Right half of the shell over an exercise bike's frame. Sizes in mm: x forward from the rear base, z up from the floor, y out from the centre plane.

- Meets the left half at y = 0; joining screws at (127, 355), (214, 433), (500, 543).
- Screwed to tubes at (14, 88) and (672, 688), faces at y = 19, and at (454, 129), y = 20.
- Frame tubes leave through its edge near (5, 68), (492, 122), (699, 699) and (154, 476).
- Crank housing: 50 across, centred at (280, 292), reaching y = 40.
- A belt guard lies against it at y = 30 and hides the area round the crank. Its screws are at (354, 376) and (366, 222); a long screw from the left passes at (169, 266).
- A sensor's 16 mm boss enters at (360, 292).
- Takes knocks from shoes; indoors, sweat.
- 4,000 a year.

The cover is a shallow shell about 730 mm long and 660 mm high, with many screw points at different depths. Injection moulding forms them all in one piece, and ABS takes knocks from shoes.

The wall is 3 mm. The sides lean inward all the way up, so the shell leaves the mould without slides. Bosses reach in to each tube's face and to the centre plane, and their outer ends are hollow wells that sink the screw heads and keep the plastic thin. The outer face is flat at 30 mm where the guard lies.

The crank's hole is 53 mm, 1.5 mm clear of the housing all round. The sensor's hole is 18 mm, so its boss passes freely.

Plastic enters near the middle of the face, at (335, 405), within 500 mm of every corner. The gate is then drilled out, and the 12 mm hole that remains is hidden behind the guard.

The model, in FreeCAD:

```python
"""Right cover, drawn lying on the centre plane: Y here is the brief's z, up from the floor, and Z is the brief's y, outward."""

import math
import FreeCAD as App
import Part
from FreeCAD import Vector

BASE_Z = 46
BASE_H = 30
PLATE_T = 3
DECK = BASE_Z + BASE_H / 2 + PLATE_T
FORK_RAKE, SEAT_RAKE = 12, 15
SEAT = App.Placement(Vector(94, 0, 700), App.Rotation(Vector(0, 1, 0), -SEAT_RAKE))
POST, SOCKET = 38, 45
TIE_W = 40
TIE_H = 20
CRANK = (280, 292)
HOUSING_D = 50
MAGNET_R = 80
SKIN = 3
CRANK_HOLE, SENSOR_HOLE = HOUSING_D + 3, 18
COVER_GATE, GATE_HOLE = (335, 405), 12  # the right cover's sprue is drilled out behind the belt guard
COVER_H, NECK_H = 30, 27
FRAME_SCREWS = [(14, 88, POST / 2), (454, 129, TIE_W / 2), (672, 688, POST / 2)]
SEAM_SCREWS = [(127, 355), (214, 433), (500, 543)]
GUARD_SCREWS = [(354, 376), (366, 222)]  # clear of the pulley and the belt
GUARD_POST = (169, 266)
COVER_EDGE = [  # lines and arcs of (x, z, width of the bevel)
    [(-24, 66, 0), (44, 66, 0)], [(44, 66, 0), (241, 115, 0), (488, 106, 0)], [(488, 106, 0), (497, 146, 0)],
    [(497, 146, 0), (424, 192, 14), (392, 280, 20)], [(392, 280, 20), (398, 355, 22), (427, 423, 22)],
    [(427, 423, 22), (549, 556, 15), (705.5, 673, 0)], [(705.5, 673, 0), (694.5, 725, 0)],
    [(694.5, 725, 0), (356, 535, 0), (80, 251, 0)], [(80, 251, 0), (23, 162, 0), (-24, 66, 0)]]
NECK_EDGE = [
    [(62, 205, 0), (230, 330, 0)], [(230, 330, 0), (300, 452, 0)], [(300, 452, 0), (232, 453, 0), (182, 485, 0)],
    [(182, 485, 0), (127, 470, 0)], [(127, 470, 0), (102, 325, 0), (62, 205, 0)]]
COVER_RECESSES = [
    [(-6, 73, 27), (191, 136, 22), (102, 251, 20)], [(272, 444), (396, 444), (414, 465), (297, 465)],
    [(300, 469), (416, 469), (458, 517), (358, 517)], [(362, 521), (462, 521), (484, 542), (391, 542)]]
NECK_DISC = (163, 440)
SENSOR = (CRANK[0] + MAGNET_R, CRANK[1])


def corner_normals(points):
    """Each point of a counterclockwise polygon, with the inward normals of the sides before and after it."""
    corners = []
    for a, b, c in zip(points[-1:] + points, points, points[1:] + points[:1]):
        n1, n2 = [Vector(p[1] - q[1], q[0] - p[0], 0).normalize() for p, q in ((a, b), (b, c))]
        corners.append((b, n1, n2))
    return corners


def rounded(points, amount, z):
    """The corners of a polygon of (x, y) or (x, y, corner radius), moved inward by amount: one point each, or three on an arc."""
    corners = []
    for p, n1, n2 in corner_normals(points):
        corner = Vector(p[0], p[1], z)
        mitre = (n1 + n2) * (1 / (1 + n1.dot(n2)))
        if len(p) > 2:
            centre = corner + mitre * p[2]
            r = p[2] - amount
            corners.append([centre - n1 * r, centre - (n1 + n2).normalize() * r, centre - n2 * r])
        else:
            corners.append([corner + mitre * amount])
    return corners


def outline_face(corners):
    edges = []
    for a, b in zip(corners, corners[1:] + corners[:1]):
        if len(a) == 3:
            edges.append(Part.Arc(*a).toShape())
        edges.append(Part.LineSegment(a[-1], b[0]).toShape())
    return Part.Face(Part.Wire(edges))


def tapered(points, amount, z, h, taper):
    """A prism on the rounded polygon at z that narrows over the height h, up or down."""
    start = rounded(points, amount, z)
    end = rounded(points, amount + abs(h) * math.tan(math.radians(taper)), z + h)
    faces = [outline_face(start), outline_face(end)]
    for a, b, c, d in zip(start, end, start[1:] + start[:1], end[1:] + end[:1]):
        faces.append(Part.Face(Part.makePolygon([a[-1], c[0], d[0], b[-1], a[-1]])))
        if len(a) == 3:
            arc = Part.Arc(*a).toShape()
            angle = math.degrees(arc.LastParameter - arc.FirstParameter)
            slant = Part.LineSegment(a[0], b[0]).toShape()
            faces.append(slant.revolve(arc.Curve.Center, Vector(0, 0, 1), angle))
    return Part.Solid(Part.Shell(faces))


def cone(place, d, z0, z1, draft=1):
    """A round boss or core pin, d across at z0, that narrows toward z1."""
    h = abs(z1 - z0)
    return Part.makeCone(
        d / 2, d / 2 - h * math.tan(math.radians(draft)), h,
        Vector(*place, z0), Vector(0, 0, 1 if z1 > z0 else -1))


def cover_section(edge, amount, bevel, z):
    """The outline moved inward by amount, and by that share of its bevel."""
    points = [p for run in edge for p in run[:-1]]
    moved = {}
    for p, n1, n2 in corner_normals(points):
        shift = (n1 + n2) * ((amount + bevel * p[2]) / (1 + n1.dot(n2)))
        moved[p] = Vector(p[0], p[1], z) + shift
    outline = []
    for run in edge:
        ends = [moved[p] for p in run]
        if len(run) == 2:
            outline.append(Part.LineSegment(*ends).toShape())
        else:
            outline.append(Part.Arc(*ends).toShape())
    return Part.Wire(outline)


def cover_body(k):
    shells = []
    for edge, h in ((COVER_EDGE, COVER_H), (NECK_EDGE, NECK_H)):
        levels = ((0, 0, 0), (0.4, 0, 16 - k / 2), (1.1, 0.7, h - 4 - 0.6 * k), (5 - 0.6 * k, 1, h - k))
        sections = [cover_section(edge, k + amount, bevel, z) for amount, bevel, z in levels]
        shells.append(Part.makeLoft(sections, True, True))
    body = shells[0].fuse(shells[1]).removeSplitter()
    for points in COVER_RECESSES:
        body = body.cut(tapered(points, -(1.3 + 0.45 * k), COVER_H + 1 - k, -4, 52))
    return body


def cover_openings():
    """Where the tubes pass the walls."""
    top = SEAT.multVec(Vector(0, 0, -232))
    places = [((4.5, DECK + 4), 0, 48, 12, POST), ((492, 122.5), -FORK_RAKE, 20, TIE_H + 2.5, TIE_W),
              ((699, 699), 21, 20, POST + 3, POST), ((top.x, top.z), SEAT_RAKE, SOCKET + 2.5, 24, SOCKET)]
    openings = []
    for at, angle, w, h, wide in places:
        corners = [(-w / 2, -h / 2, 0.5), (w / 2, -h / 2, 0.5), (w / 2, h / 2, 0.5), (-w / 2, h / 2, 0.5)]
        opening = tapered(corners, 0, 0, wide / 2 + 1.6, 1)
        openings.append(opening.rotated(Vector(0, 0, 0), Vector(0, 0, 1), angle).translated(Vector(*at, -1)))
    return openings


def well(place, top, floor, d=11):
    """The recess over a screw's head."""
    return cone(place, d + 2 * abs(top - floor) * math.tan(math.radians(1)), top, floor)


def cover_wells():
    """(x, z, foot of the boss)."""
    return FRAME_SCREWS + [(x, z, 0) for x, z in SEAM_SCREWS]


def cover_half():
    """As moulded: the hole in which the gate lies is cut afterwards."""
    inside = cover_body(SKIN)
    for x, z, foot in cover_wells():
        inside = inside.cut(cone((x, z), 16.6, COVER_H, foot))
    for place in GUARD_SCREWS:
        inside = inside.cut(cone(place, 10, COVER_H, 19.5))

    cover = cover_body(0).cut(inside)
    for opening in cover_openings():
        cover = cover.cut(opening)
    for x, z, foot in cover_wells():
        cover = cover.cut(well((x, z), COVER_H + 1, foot + SKIN))
        cover = cover.cut(cone((x, z), 5.4, foot + SKIN, foot - 1))
    for place in GUARD_SCREWS:
        cover = cover.cut(cone(place, 3.9, COVER_H + 1, 19, 0.5))
    cover = cover.fuse(cone(GUARD_POST, 10.4, COVER_H, 0))
    cover = cover.cut(cone(GUARD_POST, 6, COVER_H + 1, -1, 0.5))
    cover = cover.cut(cone(NECK_DISC, 52, NECK_H + 1, NECK_H - 0.8, 45))
    for place, d in [(CRANK, CRANK_HOLE), (SENSOR, SENSOR_HOLE)]:
        cover = cover.cut(cone(place, d, COVER_H + 1, COVER_H - 2 * SKIN))
    return cover


gate_hole = Part.makeCylinder(GATE_HOLE / 2, COVER_H + 1, Vector(*COVER_GATE, 0))

result = cover_half().cut(gate_hole).removeSplitter()
Part.show(result)
```
